Inside a robot's forearm a thin shaft turns within a hollow one. Each end of the thin shaft is 10 mm in diameter and carries a gear. Between the gear's flat face and the end of the hollow shaft there is a gap of 3.0 mm, at both ends alike. The hollow shaft's end is a steel ring, hardened at one end only, 17 mm inside its chamfer and at least 25 mm outside.

We need a piece for each gap that stops the thin shaft from wandering, yet leaves it about 0.4 mm of end float in all, since the two shafts don't warm up equally. The gears are straight-toothed and give no thrust, so only weight and jolts act: 50 N at most. The faces slide at up to 1,650 rpm, both ways, wetted by gear oil. 800 a year.

Two gaps of 3.0 mm and 0.4 mm of float leave 2.8 mm for each washer. Both are the same, so they can't be mixed up.

The washer needs to overlap the ring that begins at 17 mm. With an outside of 22 mm and 0.3 mm chamfers it touches over about 130 mm², so 50 N presses with 0.4 MPa. At 1,650 rpm its rim slides at 1.9 m/s. Phosphor bronze bears that in oil, runs well on steel, and is the part that wears, rather than gear or shaft. A steel washer could seize there if the oil were slow to arrive after a stop.

The bore is 10.2 mm: it slips over the 10 mm shaft, stays roughly centred, and is free to turn at whichever face drags less. It is turned from bar and parted off to length; the thickness is the only size that matters.

The model, in FreeCAD:

```python
"""Thrust washer."""

import FreeCAD as App
import Part
from FreeCAD import Vector

BEND_TEETH_START = 133
TURN_TEETH_END = 130
GEAR_SEAT = 10  # diameter of the thin shaft's ends, which carry the gears
END_FLOAT = 0.4  # of the thin shaft; it and the hollow shaft's tube are ground to length within 0.02, and both washers, both gears and the hollow shaft's two end pieces hold 0.05 each
THRUST_T = BEND_TEETH_START - TURN_TEETH_END - END_FLOAT / 2

outside = Part.makeCylinder(22 / 2, THRUST_T)
inside = Part.makeCylinder((GEAR_SEAT + 0.2) / 2, THRUST_T + 2, Vector(0, 0, -1))
washer = outside.cut(inside)

# a lead-in chamfer on each square corner
result = washer.makeChamfer(0.3, [e for e in washer.Edges if isinstance(e.Curve, Part.Circle)])
Part.show(result)
```
